A lid on the front of a 415 V breaker covers two add-on pockets and the switching mechanism; 100,000 a year, touched by fingers, at up to 40 °C. From the breaker's centre, x toward the load end and heights from the panel, it lies on a shoulder at 77.5 mm between x -55 and a wall at x 27; the shoulder has 2.5 mm screw holes at (-50.5, ±30), each in a recess 6.1 mm wide and 0.8 mm deep, and 8 mm wells at (-53.5, ±15) for the panel screws, which must stay in reach, and the wall has ledges with undersides 68 mm up at y ±7 to ±11. A handle pivots at x -14, 49 mm up, 18° to the line end, 18.5° to the other, its grip, 14.2 mm wide and 8.6 mm thick at the foot, standing on a skirt 18 mm wide and 40.5 mm in radius, above a lever 34.4 mm wide, its edges rounded to 3.8 mm, that swings up to 84.1 mm; a 4x14 mm button at x 17.1 rises to 90.2 mm and stops against the lid at 84 mm, and the front passes a door opening 84x92 mm, 82 mm up.

Polycarbonate V0 suits a lid that fingers touch above live parts, because it insulates, resists flame and can flex in a snap. It is injection moulded with a 2 mm roof.

Two screws hold the line end. At the other end, two legs hook under the ledges. Each is 1.2 mm thick and 9.7 mm long to its barb, and bends 0.8 mm to pass the wall: 1.5 x 1.2 x 0.8 / 9.7² = 1.5% strain.

An arch rises to 93.5 mm over the handle's skirt and follows it with 0.4 mm of clearance. The slot is 36.3 x 14.8 mm, just long enough for the swing and about 0.3 mm clear on each side of the grip. The button's opening is 4.5 x 14.5 mm, and the roof beside it, 84 mm up, is the button's stop. From x -40.5 to the line end the lid is sunk to 81.5 mm, so that part stays behind the door.

The part in CadQuery (millimetres):

```python
"""Accessory cover."""

import math
import cadquery as cq

BOTH = (-1, 1)
DRAFT = 0.5
SLOPE = math.tan(math.radians(DRAFT))
LENGTH, WIDTH, HEIGHT, PITCH = 140, 90, 86, 30
SEAM = 52.5
SHOULDER = 77.5
STEP = 81.5
CHANNEL = (-38.2, -20.2)
STEP_X = 55
NOSE_X = 40.5
BLOCK_X = 27
NOTCH_X, NOTCH_Y = 49.2, (19.3, 23)
LID_SCREWS, LID_SEAT, SPIGOT_D, SPIGOT_H = [(-50.5, s * PITCH) for s in BOTH], 79, 5.8, 0.8
CATCH_Y = (7, 11)
CATCH_Z = 68
LID_WALL, SLOT_X, SLOT_Y, BARB_Z = 2, (-32.5, 3.8), 7.4, CATCH_Z - 0.2
ARCH_X, ARCH_Z, CREST = (-38.5, 22), 90, 93.5
BUTTON_X = (15.1, 19.1)
BUTTON_Y = 7
LEVER = (-14, 49)  # (x, z)
LEVER_Y = 15.7
SKIRT_R = 40.5


def half_width(z):
    return WIDTH / 2 - (z - SEAM) * SLOPE


def band(x0, x1, y, width, start, end, draft=DRAFT):
    """A block centred on y; it narrows from z = start to z = end."""
    return (
        cq.Workplane("XY", origin=((x0 + x1) / 2, y, start))
        .rect(x1 - x0, width)
        .extrude(end - start, taper=draft)
    )


def discs(d, start, end, draft=DRAFT):
    """Discs on the lid screws; they narrow from z = start to z = end."""
    return (
        cq.Workplane("XY", origin=(0, 0, start))
        .pushPoints(LID_SCREWS)
        .circle(d / 2)
        .extrude(end - start, taper=draft)
    )


def lid_plan(inset, x1, start, end):
    """The lid's plan with its notch, drawn out: a middle block and two ears."""
    inner, outer = (y + inset / 2 for y in NOTCH_Y)
    side = half_width(SHOULDER) - max(inset, LID_WALL * bool(inset))
    notch_x, step_x = inset - NOTCH_X, inset - STEP_X
    ear_x = 2 * notch_x - step_x  # the ears reach into the middle block
    body = band(notch_x, x1, 0, 2 * side, start, end)
    for s in BOTH:
        ear = (
            cq.Workplane("XY", origin=(0, 0, start))
            .polyline([(step_x, s * outer), (step_x, s * side), (ear_x, s * side), (ear_x, s * (2 * inner - outer))])
            .close()
            .extrude(end - start, taper=DRAFT)
        )
        body = body.union(ear)
    return body


end, roof, (x0, x1) = BLOCK_X - 0.2, HEIGHT - LID_WALL, ARCH_X
side = half_width(SHOULDER) - LID_WALL

arch = (
    cq.Workplane("XZ")
    .polyline([(x0 - 0.3, HEIGHT), (x0, ARCH_Z), (-24, CREST), (-3.5, CREST), (14, ARCH_Z), (x1, ARCH_Z), (x1 + 0.3, HEIGHT)])
    .close()
    .extrude(WIDTH / 2, both=True)
    .edges(cq.selectors.NearestToPointSelector((-24, 0, CREST)))
    .fillet(20)
    .edges(cq.selectors.NearestToPointSelector((-3.5, 0, CREST)))
    .fillet(30)
)
arch = arch.intersect(
    cq.Workplane("YZ")
    .polyline([(-13.7, HEIGHT), (-13, ARCH_Z + 0.1), (-9, CREST + 0.1), (9, CREST + 0.1), (13, ARCH_Z + 0.1), (13.7, HEIGHT)])
    .close()
    .extrude(LENGTH, both=True)
)
arch = arch.cut(  # finger scoop
    cq.Workplane("XZ")
    .polyline([(0, HEIGHT + 0.1), (12, ARCH_Z + 0.4), (12, CREST), (0, CREST)])
    .close()
    .extrude(SLOT_Y, both=True)
)

lid = lid_plan(0, end, SHOULDER, HEIGHT)
lid = lid.cut(
    cq.Workplane("XZ")
    .polyline([(-LENGTH / 2, STEP), (-NOSE_X - 0.1, STEP), (-NOSE_X, HEIGHT - 1), (1 - NOSE_X, HEIGHT), (-LENGTH / 2, HEIGHT)])
    .close()
    .extrude(LENGTH, both=True)
)
lid = lid.union(arch)
lid = lid.cut(lid_plan(1.2, -NOSE_X - 0.6, STEP, STEP - 0.8))
for s in BOTH:
    for x, y in ((-52, 22), (-49.6, 20.3)):  # ribs in the sunk panel
        lid = lid.union(band(x - 0.5, x + 0.5, s * (y + 43) / 2, 43 - y, STEP - 0.8, STEP - 0.3))
    bevel_y = half_width(HEIGHT) - 1.8
    finger_bevel = band(-30, 15.7, s * (bevel_y + 50) / 2, 50 - bevel_y, HEIGHT, HEIGHT - 2.5, draft=45)
    lid = lid.cut(finger_bevel)

# What the core forms under the accessory cover.
lid = lid.cut(lid_plan(LID_WALL, BLOCK_X - 1.4, SHOULDER, STEP - 2.8))
lid = lid.cut(band(LID_WALL - NOSE_X, BLOCK_X - 1.4, 0, 2 * side - 1, SHOULDER, roof))
lid = lid.cut(band(LEVER[0] - 10, LEVER[0] + 10, 0, 2 * LEVER_Y + 2, roof, roof + 0.5))  # headroom of the lever
for a, b, slot_end, y0, y1, z0, z1 in (
    (x0 + LID_WALL, x1 - LID_WALL, SLOT_X[1] - 1, 8.7, 11.3, roof, ARCH_Z - LID_WALL),
    (-31, 7.5, SLOT_X[1] - 1.2, 8.9, 11.1, ARCH_Z - LID_WALL, ARCH_Z - 0.4),
):
    lid = lid.cut(band(a, slot_end, 0, 2 * y1, z0, z1))
    for s in BOTH:
        lid = lid.cut(band(a, b, s * (y0 + y1) / 2, y1 - y0, z0, z1))
lid = lid.cut(band(CHANNEL[0] + 5, CHANNEL[1] - 5, 0, 2 * side + 2.2, SHOULDER, SHOULDER + 2.5))  # knock-outs for accessory leads
lid = lid.cut(band(7, 13.5, 0, 19, roof, HEIGHT + 0.8))

for a, b in ((SLOT_X[0] - 1.5, SLOT_X[0] + 1), (BUTTON_X[0] - 1.7, x1 - 1)):  # lip, and the button's collar
    lid = lid.union(band(a, b, 0, 17.8, ARCH_Z - LID_WALL, roof))
skirt_room = cq.Workplane("XZ").center(*LEVER).circle(SKIRT_R + 0.4).extrude(9.4, both=True)
lid = lid.cut(skirt_room)
lid = lid.cut(band(*SLOT_X, 0, 2 * SLOT_Y, CREST, roof))
lid = lid.cut(band(BUTTON_X[0] - 0.25, BUTTON_X[1] + 0.25, 0, 2 * BUTTON_Y + 0.5, ARCH_Z, roof))

lid = lid.union(discs(8.6, STEP - 2.8, SHOULDER))
lid = lid.union(discs(SPIGOT_D, SHOULDER, SHOULDER - SPIGOT_H))  # locating spigots
lid = lid.cut(discs(6.6, STEP, LID_SEAT))
lid = lid.cut(discs(3.4, SEAM, HEIGHT, draft=0))

leg_y, leg_width = sum(CATCH_Y) / 2, CATCH_Y[1] - CATCH_Y[0]
for s in BOTH:  # snap legs
    lid = lid.union(band(end - 1.2, end - 0.1, s * leg_y, leg_width, SHOULDER, CATCH_Z - 2.5))
    lid = lid.union(
        cq.Workplane("XZ", origin=(0, s * leg_y, 0))
        .polyline([(end - 0.6, SHOULDER), (end, SHOULDER), (end + 0.1, BARB_Z), (end + 1, BARB_Z), (end + 1, BARB_Z - 0.5),
                   (end - 0.2, CATCH_Z - 2.5), (end - 0.6, CATCH_Z - 2.5)])
        .close()
        .extrude(leg_width / 2, both=True)
    )

result = lid
```
